- Holds the pivot pin of a thumb mechanism in place, and is what a therapist unscrews and pulls, without tools, to free the thumb when power fails.
- Datum: inner face of an M6 threaded insert, 5 mm deep, in the hand plate. Distances run outward along the pin.
- The 3 mm pin comes through the insert and ends at 6.5, threaded M3. It has to come out together with the knob.
- A shell rim stands beside the knob up to about 10, so fingers only get a grip beyond that.
- Pull under load: about 25 N, with finger and thumb.
- Worn on the arm, indoors; 50 a year.

One turned piece does three jobs: screw, pull handle and holder of the pin. In 6061 it is light and easily turned, and anodising keeps it clean to handle.

The neck is 5 mm long, like the insert, with M6 thread on its first 3.5 and a 4.7 mm relief behind, so the shoulder seats flat. At one millimetre a turn it is free after five turns. It is tapped M3 to 7.3 for the pin's 6.5; the relief still leaves 0.85 of wall round that thread. Permanent threadlocker fixes the pin in it: both threads undo the same way, and a loose pin could unscrew from the knob and stay behind in the thumb mechanism.

An 8 mm stem carries the head out past the rim. The head starts at 12.5 and ends at 16, so its whole knurled edge can be gripped. It is 12 across, and its underside stands 2 mm proud of the stem all round, which gives the fingertips something to pull on.

The part in OpenSCAD (millimetres):

```openscad
// Thumb knob.

$fn = 96;

pin_d = 3;
knob_insert = [6, 7, 5];
knob_relief = [4.7, 1.5];
knob_stem = 8;
shaft_pitch = 0.5;
knob_tap = 7.3;
knob_drill = 8.2;
thumb_head_d = 12;
thumb_head = [12.5, 16];  // knurled, and wholly beyond the shell's rim
eps = 0.01;

// A hole up from z = 0.
module drilled(d, depth) {
    translate([0, 0, -eps])
        cylinder(d = d, h = depth + eps);
}

// A piece of revolution about Z through [diameter, z].
module turned(profile) {
    rotate_extrude()
        polygon([for (p = profile) [p[0] / 2, p[1]]]);
}

knob_shoulder = knob_insert[2];
knob_thread = knob_shoulder - knob_relief[1];
knob_neck = [
    [0, 0],
    [knob_insert[0] - 1.2, 0],
    [knob_insert[0], 0.6],
    [knob_insert[0], knob_thread],
    [knob_relief[0], knob_thread],
    [knob_relief[0], knob_shoulder],
    [knob_stem, knob_shoulder]
];
thumb_knob_profile = concat(knob_neck, [
    [knob_stem, thumb_head[0]],
    [thumb_head_d - 1, thumb_head[0]],
    [thumb_head_d, thumb_head[0] + 0.5],
    [thumb_head_d, thumb_head[1] - 0.5],
    [thumb_head_d - 1, thumb_head[1]],
    [0, thumb_head[1]]
]);

difference() {
    turned(thumb_knob_profile);
    drilled(pin_d, knob_tap);
    drilled(pin_d - shaft_pitch, knob_drill);
}
```
